Needed: 30,000 a year of the last gear in a robot vacuum's side-brush drive. It also carries the brush, below the gearbox.

Heights in mm from the inside of the case's floor, up positive.
- Driving pinion: 12 teeth, module 0.6, 20°, shift +0.3, 19.8 away, at 0.3 to 4.9.
- The nylon case has a 9.2 bore from 0.4 down to −6, with a thrust face at 0.4.
- The lid's inside is at 11; its 10.6 bore runs on to 12.6.
- The brush hub seats at −12. Its hexagon socket, 6.15 across flats, reaches −16, and a 2.9 tapping screw from below enters 6.6 deep.
- 150 rpm; 0.04 N m rated, 0.15 at stall.
- Hair and dust at the lower end; no service.

Gear, shaft and brush seat can be one piece, because the loads are small. At stall the teeth carry 0.15 N m / 16.2 mm = 9 N. Moulded acetal does that, and turns in the nylon case without bushes.

The distance gives 2 × 19.8 / 0.6 − 12 = 54 teeth, with a shift of −0.3 to suit the pinion. They are 4 mm wide, inside the pinion's width.

Below, a 9 mm shaft runs in the case; above, a 10.4 mm journal runs in the lid. The two bearings are far apart, so the brush can't rock the teeth much. The gear's underside and the shoulder under the lid leave 0.3 of end play.

The shaft ends in a shoulder at −12 and a hexagon of 6 mm, which drives the hub while the screw only holds it. Bores from above, 7.6 and then 5 mm, keep the walls at 1.4 to 2.5 down to −6, so the thick middle doesn't sink. Below that only the screw's pilot cores the shaft, and leaves up to 3.3 round it. The shaft may sink a little there, but that stretch lies below the case's bore and doesn't run in it.

The model, in FreeCAD:

```python
"""Brush gear."""

import FreeCAD as App
import Part
from FreeCAD import Vector
from math import acos, cos, degrees, pi, radians, sin, tan


def polar(radius, angle, z=0):
    return Vector(radius * cos(radians(angle)), radius * sin(radians(angle)), z)


DRAFT = 0.6
PILOT = {2.2: 1.85, 2.9: 2.4}  # for thread-forming screws, at the mouth
MODULE, SHIFT, BACKLASH = 0.6, 0.3, 0.12
Z_OUTPUT = 54
CASE_WALL, CASE_DEPTH = 1.6, 11  # a train's levels count from the inside of its case, toward the motor
MOTOR_FACE = CASE_DEPTH + CASE_WALL


def disc(d, start, end, draft=DRAFT):
    """A round boss, true to the diameter at start and narrower toward end; a negative draft widens it."""
    height = abs(end - start)
    way = Vector(0, 0, 1 if end > start else -1)
    return Part.makeCone(d / 2, d / 2 - height * tan(radians(draft)), height, Vector(0, 0, start), way)


def hexagon(flats, z):
    corners = [polar(flats / 2 / cos(pi / 6), 30 + 60 * k, z) for k in range(6)]
    return Part.makePolygon(corners + corners[:1])


def teeth(count, shift, z):
    """Involute spur teeth, 20 degrees, one of them centred on +X."""
    pitch = MODULE * count / 2
    base, root, tip = pitch * cos(radians(20)), pitch + MODULE * (shift - 1.25), pitch + MODULE * (shift + 1)

    def involute(r):
        return tan(acos(min(base / r, 1))) - acos(min(base / r, 1))

    def half(r):
        return degrees((MODULE * (pi / 2 + 2 * shift * tan(radians(20))) - BACKLASH / 2) / (2 * pitch) + involute(pitch) - involute(r))

    flank, edges = (root, (root + tip) / 2, tip), []
    for k in range(count):
        at = 360 * k / count
        up = [polar(r, at - half(r), z) for r in flank]
        down = [polar(r, at + half(r), z) for r in flank[::-1]]
        after = polar(root, 360 * ((k + 1) % count) / count - half(root), z)
        edges += [
            Part.Arc(*up).toShape(),
            Part.makeLine(up[2], down[0]),
            Part.Arc(*down).toShape(),
            Part.makeLine(down[2], after),
        ]
    return Part.Face(Part.Wire(edges))


def pilot(mouth, bottom, screw=2.9):
    """Pilot hole with a lead-in."""
    lead_in = mouth + (0.4 if bottom > mouth else -0.4)
    return [disc(PILOT[screw], mouth, bottom, 0.51), disc(screw + 0.1, mouth, lead_in, 35)]


def output_wheel(count, shift, hub):
    wheel = teeth(count, shift, 0.5).extrude(Vector(0, 0, 4))
    recess = disc(MODULE * count - 6, 4.5, 2.6, 3).cut(disc(hub, 4.5, 2.6, -3))
    return wheel.cut(recess)


hex_end = 6 - 2 * 4 * tan(radians(DRAFT))

part = output_wheel(Z_OUTPUT, -SHIFT, 12.4)
part = part.multiFuse([
    disc(12.4, 2, CASE_DEPTH - 0.2),
    Part.makeCylinder(10.4 / 2, MOTOR_FACE - CASE_DEPTH + 0.2, Vector(0, 0, CASE_DEPTH - 0.2)),
    disc(9, 0.5, -12),
    Part.makeLoft([hexagon(hex_end, -16), hexagon(6, -12)], True, True),
]).removeSplitter()

for tool in [disc(7.6, MOTOR_FACE, 3), disc(5, 3, -6)] + pilot(-16, -7.5):
    part = part.cut(tool)

result = part.removeSplitter()
Part.show(result)
```
